This beam carries a carriage with a 1,000 kg load on two rails, indoors. Measure in mm from the near end over its 5 mm end caps, from mid-width (right positive) and from the flat top.

- Rails: at ±70, on seats reaching ±83.5; M6 every 60, from 105 to 4,545.
- Rack, at +35: 36 M6 every 125 from 72.8; five 6 mm dowels every 1,000 from 42.
- End stops: M8 at −30 and +2, at 42 and 4,608; 14 kN each, 53 above the top.
- Left side, 148.5 down: M6 pairs 26 apart, at 355, 1,355, 1,857, 2,857, 3,359 and 4,359.
- Right side, 30 down: M6 pairs 30 apart, at 172, 847, 3,178 and 3,853.
- Supports below: five, every 1,100 from 125; each has M8 at ±75 across and 0 and ±70 along.

The far cap ends at 4,650. Stay under 250 kg. We build 200 a year.

The beam needs a wide flat top, closed sides to drill into, and stiffness between supports 1,100 mm apart. Hot-finished square tube in S355 gives all three with only straightening, sawing, drilling, tapping and reaming. Its top need only lie within 2 mm of a plane, as the seats are bedded on it in epoxy and then ground true.

The seats reach 83.5 mm from the middle. A 200 mm tube with 14 mm corners is flat to 86 mm, so they just fit. The wall is 8 mm, which gives the M6 screws more thread than their diameter. A 10 mm wall would bring the tube to about 271 kg, over the limit. At 8 mm it weighs 219 kg and sags about 0.04 mm under the tonne at mid-span.

The tube is sawn to 4,640 mm, which leaves 5 mm for each cap, and its ends are deburred by 0.3 mm. The dowel holes are left until the racks are on: each is drilled and reamed through its rack once that is set, as a hole made earlier wouldn't line up. They are 6 mm for the first 7 mm of wall and 5.7 mm for the last, so a loose pin can't drop inside. Open threads in the right side and the underside have a 0.5 mm countersink, as hands meet them.

The model, in CadQuery:

```python
"""Beam. Its underside lies on z = 0 and its flat top on z = 200; y = 0 is the outer face of the near cap."""

import math
import cadquery as cq

EDGE_BREAK = 0.5  # on cut edges that a hand meets
BEAM, BEAM_R, BEAM_L = 200, 14, 4650
BEAM_WALL = 8  # hot-finished tube, straightened until its top lies within 2 of a plane
CAP_T = 5
BEAM_EDGE = 0.3  # the sawn ends are deburred, and the caps' welds fill the break
SOLE_PITCH, SOLES, SOLE_HOLE_X, SOLE_HOLE_Y = 1100, 5, 75, (-70, 0, 70)  # six M8 underneath for each column or levelling foot
CAM_IN, CAM_HOLES, CAM_Z = (25, 700), 30, 170  # M6 in the right wall for the buyer's limit and slow-down cams, so far before each buffer
STRIP_FLAT = 3
STRIP_STOCK = 0.4
STRIP_T = STRIP_FLAT - STRIP_STOCK
SEAT_Z = BEAM + STRIP_T
RAIL_X, RAIL_L, RAIL_PITCH, RAIL_END = 70, 4500, 60, 30
RAIL_Y = (BEAM_L - RAIL_L) / 2
RAIL_HOLES = [RAIL_END + k * RAIL_PITCH for k in range(RAIL_L // RAIL_PITCH)]
MODULE = 2
HELIX = 19.5283
LEAN = math.tan(math.radians(HELIX))
RACK_PITCH = math.pi * MODULE / math.cos(math.radians(HELIX))
RACK = 24
RACK_BACK_X = 43
RACK_L, RACKS, SHORT_RACK_L = 1000, 4, 500  # standard lengths; the short one lies at the far end
RACK_HOLE_IN = 8
RACK_HOLE_END = 62.5
RACK_HOLE_PITCH = 125
RACK_DOWEL_END = 31.7
DOWEL_D = 6
DOWEL_PILOT = 5.7
DOWEL_SEAT = 7
PINION_Z = BEAM + 5
PLATE_GAP = 22
DRIVE_Y = 86
DRIVE_L = 425
LOAD_Y = DRIVE_Y + DRIVE_L + PLATE_GAP
LOAD_L = 300
GEARBOX_Y = 147
RACK_Y = GEARBOX_Y - (SEAT_Z + RACK / 2 - PINION_Z) * LEAN - 20 * RACK_PITCH  # a gap of the rack faces a tooth of the pinion
STOP_X = -14
STOP_HOLE_X = 16
STOP_HOLE_Y = 24
BUFFER_L = 20
STOP_Y = DRIVE_Y - BUFFER_L
STROKE = BEAM_L - DRIVE_Y - LOAD_Y - LOAD_L
TRAY_L = 1500
TRAY_Y = 105
TRAY_Z = 91.5
TRAYS = 3
TRAY_GAP = 2
TRAY_HOLE_Y = (250, 1250)
BRACKET_HOLES = 26
BRACKET_HOLE_Z = 40
SIDES = (-1, 1)


def rack_holes(length):
    return [(-RACK_HOLE_IN, RACK_HOLE_END + k * RACK_HOLE_PITCH) for k in range(length // RACK_HOLE_PITCH)]


def rack_dowel_holes(length):
    return [(-RACK_HOLE_IN, y) for y in (RACK_DOWEL_END, length - RACK_DOWEL_END)]


RACK_RUN = [(RACK_Y + k * RACK_L, RACK_L if k < RACKS else SHORT_RACK_L) for k in range(RACKS + 1)]
RAIL_SCREWS = [(side * RAIL_X, RAIL_Y + y) for side in SIDES for y in RAIL_HOLES]
RACK_SCREWS = [(RACK_BACK_X + x, start + y) for start, length in RACK_RUN for x, y in rack_holes(length)]
RACK_DOWELS = [(RACK_BACK_X + x, start + y) for start, length in RACK_RUN for x, y in rack_dowel_holes(length)[:1]]
STOP_SCREWS = [(STOP_X + side * STOP_HOLE_X, y) for y in (STOP_Y - STOP_HOLE_Y, BEAM_L - STOP_Y + STOP_HOLE_Y) for side in SIDES]
SOLES_Y = [BEAM_L / 2 + (k - (SOLES - 1) / 2) * SOLE_PITCH for k in range(SOLES)]
SOLE_HOLES = [(side * SOLE_HOLE_X, middle + y) for middle in SOLES_Y for y in SOLE_HOLE_Y for side in SIDES]
CAM_SCREWS = [(GEARBOX_Y + travel + side * CAM_HOLES / 2, CAM_Z) for before in CAM_IN for travel in (before, STROKE - before) for side in SIDES]
TRAY_RUN = [TRAY_Y + k * (TRAY_L + TRAY_GAP) for k in range(TRAYS)]
BRACKETS_Y = [start + y for start in TRAY_RUN for y in TRAY_HOLE_Y]
BRACKET_SCREWS = [(y + side * BRACKET_HOLES / 2, TRAY_Z - BRACKET_HOLE_Z) for y in BRACKETS_Y for side in SIDES]

bore = (
    cq.Workplane("XY", origin=(0, BEAM_L / 2, BEAM / 2))
    .box(BEAM - 2 * BEAM_WALL, BEAM_L, BEAM - 2 * BEAM_WALL)
    .edges("|Y")
    .fillet(BEAM_R - BEAM_WALL)
)
beam = (
    cq.Workplane("XY", origin=(0, BEAM_L / 2, BEAM / 2))
    .box(BEAM, BEAM_L - 2 * CAP_T, BEAM)
    .edges("|Y")
    .fillet(BEAM_R)
    .faces("<Y or >Y")
    .edges()
    .chamfer(BEAM_EDGE)
    .cut(bore)
)

beam = (
    beam.copyWorkplane(cq.Workplane("XY", origin=(0, 0, BEAM)))
    .pushPoints(RAIL_SCREWS + RACK_SCREWS)
    .hole(6, BEAM_WALL + 1)
    .pushPoints(STOP_SCREWS)
    .hole(8, BEAM_WALL + 1)
    .pushPoints(RACK_DOWELS)
    .cboreHole(DOWEL_PILOT, DOWEL_D, DOWEL_SEAT, BEAM_WALL + 1)
)
beam = (
    beam.copyWorkplane(cq.Workplane("YZ", origin=(-BEAM / 2 + BEAM_WALL, 0, 0)))
    .pushPoints(BRACKET_SCREWS)
    .hole(6, BEAM_WALL + 1)
)
beam = (
    beam.copyWorkplane(cq.Workplane("YZ", origin=(BEAM / 2, 0, 0)))
    .pushPoints(CAM_SCREWS)
    .cskHole(6, 6 + 2 * EDGE_BREAK, 90, BEAM_WALL + 1)
)
underside = cq.Plane(origin=(0, 0, 0), xDir=(1, 0, 0), normal=(0, 0, -1))  # its y runs along -y
beam = (
    beam.copyWorkplane(cq.Workplane(underside))
    .pushPoints([(x, -y) for x, y in SOLE_HOLES])
    .cskHole(8, 8 + 2 * EDGE_BREAK, 90, BEAM_WALL + 1)
)

result = beam
```
